A lifting cylinder hangs inside this fixed upright tube, which also keeps the cylinder's slider from turning. Measure from the tube's lower end.

- Below: a cast cap with a 162 mm square seat and a ledge, welded on.
- Above: a head block rests on the tube's end at 318 mm. Eight M12 screws enter the block at 303 mm, two a side, 42 mm either side of the middle.
- A grease nipple sits in the block at 303 mm, in the middle of one side; its socket needs 16 mm.
- Inside: a square slider, 143 mm over shimmed pads, enters from below and may be slightly off centre.
- Loads: 128 kN down on the end; 236 kN up through the screws in a fault; 865 N m from the slider.
- Outdoors; yearly need 150.

Hot-finished hollow section, 160 × 160 × 8 in S355, is already a square guide, so the piece is sawn to 318 mm and needs little more. The slider's shims take up the rolling tolerance.

The screws set the wall. 236 kN over eight 12 mm screws in 8 mm of steel is 307 MPa of bearing pressure; 6 mm would give 410 MPa, above yield. The 8.5 mm of steel above each hole sees 217 MPa in shear, just past yield, and needs a test. The downward load is mild: 128 kN over the 3,620 mm² left at the lower end is 35 MPa.

At the lower end the inside is ground out by 2 mm a side, at 30° to the axis, so that the slider's pads find their way in. The eight 13 mm holes and the 16 mm opening for the nipple are drilled in a jig after welding, so weld distortion does not move them.

CAD program (CadQuery, mm):

```python
"""Guide tube."""

from math import radians, tan
import cadquery as cq

TUBE, TUBE_WALL, TUBE_R = 160, 8, 10
TUBE_IN = TUBE - 2 * TUBE_WALL  # set as each batch measures: the head block is milled to it, and the slider's pads shimmed
RAMP, TUBE_MOUTH = 30, 2  # the slope that leads the slider in, and its width a side at the tube's mouth
COLLAR_TOP = 160
NIPPLE_ROOM = 16
CAP_LEDGE = -8
GUIDE_AT, GUIDE_TOP = COLLAR_TOP + CAP_LEDGE, 470
HEAD_SCREW_Z, HEAD_SCREW_OFF = 455, 42
HEAD_SCREW_CLEAR = 13


def square(width, r):
    return cq.Sketch().rect(width, width).vertices().fillet(r)


def mouth_room(width, r, lead, z, inward):
    """The funnel that widens a square opening by `lead` a side at z; `inward` is 1 if the opening lies above, -1 if below."""
    return (
        cq.Workplane("XY", origin=(0, 0, z))
        .placeSketch(square(width + 2 * lead, r + lead))
        .extrude(inward * lead / tan(radians(RAMP)), taper=RAMP)
    )


def hollow_section(length):
    """With the slider's mouth at z = 0."""
    bore = cq.Workplane("XY").placeSketch(square(TUBE_IN, TUBE_R - TUBE_WALL)).extrude(length)
    return (
        cq.Workplane("XY")
        .placeSketch(square(TUBE, TUBE_R))
        .extrude(length)
        .cut(bore)
        .cut(mouth_room(TUBE_IN, TUBE_R - TUBE_WALL, TUBE_MOUTH, 0, 1))
    )


def screw_holes(plane):
    """The screw holes of two opposite sides."""
    return (
        cq.Workplane(plane, origin=(0, 0, HEAD_SCREW_Z - GUIDE_AT))
        .pushPoints([(-HEAD_SCREW_OFF, 0), (HEAD_SCREW_OFF, 0)])
        .circle(HEAD_SCREW_CLEAR / 2)
        .extrude(TUBE / 2, both=True)
    )


nipple_hole = (
    cq.Workplane("XZ", origin=(0, TUBE / 2, HEAD_SCREW_Z - GUIDE_AT))
    .circle(NIPPLE_ROOM / 2)
    .extrude(TUBE_WALL)
)

result = (
    hollow_section(GUIDE_TOP - GUIDE_AT)
    .cut(screw_holes("XZ"))
    .cut(screw_holes("YZ"))
    .cut(nipple_hole)
)
```
